We need a cover for the encoder at the back of a servo motor, which also carries the feedback connector. It gets splash, dust and the odd knock. z = 0 is the motor's rear face, positive to the rear, Y up.

- Rear face: a pilot pad 63.7 across and 2 high, an O-ring 92 x 2 in a groove, and four M4 threads at radius 54.5 on the diagonals.
- Encoder: 48 across, reaching z = 31.3, with its plug to 33.3. Five thin leads loop behind it at radius 27, out to z = 42.7.
- Connector: points up, flange 38.1 square, rear barrel up to 29 across, four M3 screws on a 29.4 square, O-ring 30 x 1.5 under the flange. Its solder cups reach 11 below the seat and must clear the encoder.
- Nothing may pass z = 65 to the rear.

The cover comes off whenever an encoder is changed. Quantity: 20,000 a year.

A drum, a foot and a connector seat in one tight shell make an A380 die casting. It is drawn along the motor's axis, with 1.2° of draft outside the drum and 1.5° inside. Only the foot and the connector's seat are milled.

The drum's 64 mm bore fits over the pad, and a 3 mm wall makes it 70 across. It is 46.5 long with a 3 mm end wall, so the leads just clear it. The foot is 102 across and covers the O-ring with 3 mm to spare. Four ears take the M4 screws.

The connector stands on a pedestal 40 wide, its seat 48.5 above the axis. The cups then end at 37.5, well clear of the encoder's 24 mm radius. The pocket under the seat has 5 mm chamfers at its upper corners. They leave metal below the four M3 holes, which are 6.4 deep and so stay blind.

Twenty-one low ribs run along the drum.

The model, in FreeCAD:

```python
"""Encoder cap."""

import math
import FreeCAD as App
import Part
from FreeCAD import Vector

M4_CLEAR = 4.5
STOCK = 0.7  # on the machined faces of the die castings
DRAFT = 1.2
CORE_DRAFT = 2
RUN_OUT = 0.8  # of an M3 tap past its screw, and of the drill past the tap
FLANGE_LENGTH = 18
BODY_LENGTH = 114
BODY_END = FLANGE_LENGTH + BODY_LENGTH
PLATE_THICK = 9
PLATE_END = BODY_END + PLATE_THICK
MOTOR_LENGTH = 187.5
CAP_LENGTH = MOTOR_LENGTH - PLATE_END
CAP_D, CAP_EDGE = 70, 2
CAP_RIB_R, CAP_RIB_WIDE, CAP_RIB_LONG, CAP_RIB_STEP, CAP_RIBS = 36.7, 2.8, 43.5, 360 / 27, 21
PEDESTAL, PEDESTAL_TOP = 40, 48.5
CAP_BORE, CAP_WALL = 64, 3
CAP_FOOT_D, CAP_FOOT, CAP_SCREW_R, CAP_EAR_R = 102, 4, 54.5, 5
POCKET_WIDE, POCKET_TOP, POCKET_CORNER, SIGNAL_THREAD = 35, 42, 5, 5.6  # the corners close the receptacle's screw holes
SIGNAL_AT = MOTOR_LENGTH - PEDESTAL / 2
SHELL_HOLES = 29.4
SHELL_CUTOUT = 29.6
SHELL_RECESS_D = 33.6
SHELL_RECESS = 1.2


def polar(r, degrees):
    return r * math.cos(math.radians(degrees)), r * math.sin(math.radians(degrees))


def turned(x, y, degrees):
    c, s = polar(1, degrees)
    return x * c - y * s, x * s + y * c


def lean(high, degrees=CORE_DRAFT):
    return high * math.tan(math.radians(degrees))


CAP_SCREWS = [polar(CAP_SCREW_R, 45 + 90 * k) for k in range(4)]
SHELL_SCREWS = [turned(SHELL_HOLES / 2, SHELL_HOLES / 2, 90 * k) for k in range(4)]
ROOF_DEEP = 10
SIGNAL_SEAT = SIGNAL_AT - PLATE_END  # the receptacle's centre along the cap


def drafted(arcs, high, degrees):
    """Solid on z = -STOCK whose sides lean inwards.

    The outline runs counterclockwise through arcs (x, y, radius, start, end),
    joined by straight lines; an arc that runs clockwise is a hollow corner.
    """
    levels = []
    faces = []
    for z, inset in ((-STOCK, 0), (high - STOCK, lean(high, degrees))):
        points = []
        for x, y, r, start, end in arcs:
            radius = r - inset if end > start else r + inset
            ring = []
            for angle in (start, (start + end) / 2, end):
                dx, dy = polar(radius, angle)
                ring.append(Vector(x + dx, y + dy, z))
            points.append(ring)
        edges = []
        for k, ring in enumerate(points):
            edges.append(Part.Arc(*ring).toShape())
            following = points[(k + 1) % len(points)][0]
            if ring[2].distanceToPoint(following) > 1e-6:
                edges.append(Part.makeLine(ring[2], following))
        faces.append(Part.Face(Part.Wire(edges)))
        levels.append(points)

    low, top = levels
    for k, (x, y, r, start, end) in enumerate(arcs):
        first = 0 if end > start else 2
        side = Part.makeLine(low[k][first], top[k][first])
        faces += side.revolve(Vector(x, y, 0), Vector(0, 0, 1), abs(end - start)).Faces
        n = (k + 1) % len(arcs)
        if low[k][2].distanceToPoint(low[n][0]) > 1e-6:
            corners = [low[k][2], low[n][0], top[n][0], top[k][2]]
            faces.append(Part.Face(Part.makePolygon(corners + corners[:1])))
    shell = Part.Shell(faces)
    if shell.Volume < 0:
        shell.reverse()
    return Part.Solid(shell)


def keyhole(radius, half, corner, corners):
    """Outline of a circle with a block towards +y, given the block's corners on the right."""
    x = half + corner
    y = math.sqrt((radius + corner) ** 2 - x ** 2)
    a = math.degrees(math.atan2(y, x))
    right = [(x, y, corner, 180 + a, 180)]
    right += [(cx, cy, corner, start, end) for cx, cy, start, end in corners]
    left = [(-cx, cy, r, 180 - end, 180 - start) for cx, cy, r, start, end in reversed(right)]
    return [(0, 0, radius, 180 - a, 360 + a)] + right + left


def foot_outline():
    corner = 2
    y = CAP_EAR_R + corner
    x = math.sqrt((CAP_FOOT_D / 2 + corner) ** 2 - y ** 2)
    b = math.degrees(math.atan2(y, x))
    arcs = []
    for t in (45, 135, 225, 315):
        arcs.append((*turned(x, -y, t), corner, t + 180 - b, t + 90))
        arcs.append((*polar(CAP_SCREW_R, t), CAP_EAR_R, t - 90, t + 90))
        arcs.append((*turned(x, y, t), corner, t - 90, t - 180 + b))
        arcs.append((0, 0, CAP_FOOT_D / 2, t + b, t + 90 - b))
    return arcs


def cap_casting():
    half = (PEDESTAL + lean(CAP_LENGTH, DRAFT)) / 2
    top = PEDESTAL_TOP + STOCK / 2 + lean(CAP_LENGTH, DRAFT)
    r = CAP_EDGE + 1.2
    drum = drafted(keyhole(CAP_D / 2, half, r, [(half - r, top - r, 0, 90)]), CAP_LENGTH + STOCK, DRAFT)
    drum = drum.makeFillet(CAP_EDGE, [e for e in drum.Edges if e.BoundBox.ZMin > CAP_LENGTH - 0.01])

    inset = lean(CAP_RIB_LONG, DRAFT)
    wide = CAP_RIB_WIDE + inset
    rib = Part.makeWedge(
        CAP_RIB_R - 4, 0, -wide / 2, -wide / 2 + inset, CAP_RIB_R - 4 + inset,
        CAP_RIB_R, CAP_RIB_LONG, wide / 2, wide / 2 - inset, CAP_RIB_R - inset,
    )
    rib.rotate(Vector(0, 0, 0), Vector(1, 0, 0), 90)
    first = 270 - CAP_RIB_STEP * (CAP_RIBS - 1) / 2
    ribs = [rib.rotated(Vector(0, 0, 0), Vector(0, 0, 1), first + CAP_RIB_STEP * k) for k in range(CAP_RIBS)]

    foot = drafted(foot_outline(), CAP_FOOT + STOCK, 2 * CORE_DRAFT)
    casting = drum.multiFuse(ribs + [foot]).removeSplitter()

    half = POCKET_WIDE / 2
    r = 2.5
    back = r * math.tan(math.radians(22.5))
    corners = [
        (half - r, POCKET_TOP - POCKET_CORNER - back, 0, 45),
        (half - POCKET_CORNER - back, POCKET_TOP - r, 45, 90),
    ]
    room = drafted(keyhole(CAP_BORE / 2, half, r, corners), CAP_LENGTH - CAP_WALL + STOCK, 1.5)
    return casting.cut(room)


cap = cap_casting()
cap = cap.cut(Part.makeBox(200, 200, 10, Vector(-100, -100, -10)))
for x, y in CAP_SCREWS:
    cap = cap.cut(Part.makeCylinder(M4_CLEAR / 2, CAP_FOOT + 2, Vector(x, y, -1)))

cap = cap.cut(Part.makeBox(2 * PEDESTAL, 3, 2 * PEDESTAL, Vector(-PEDESTAL, PEDESTAL_TOP, SIGNAL_SEAT - PEDESTAL / 2)))
holes = [(0, 0, SHELL_CUTOUT / 2, ROOF_DEEP), (0, 0, SHELL_RECESS_D / 2, SHELL_RECESS)]
for x, y in SHELL_SCREWS:
    holes.append((x, y, 3 / 2, SIGNAL_THREAD))
    holes.append((x, y, 2.5 / 2, SIGNAL_THREAD + RUN_OUT))
for x, y, r, deep in holes:
    cap = cap.cut(Part.makeCylinder(r, deep, Vector(y, PEDESTAL_TOP, SIGNAL_SEAT + x), Vector(0, -1, 0)))

result = cap.removeSplitter()
Part.show(result)
```
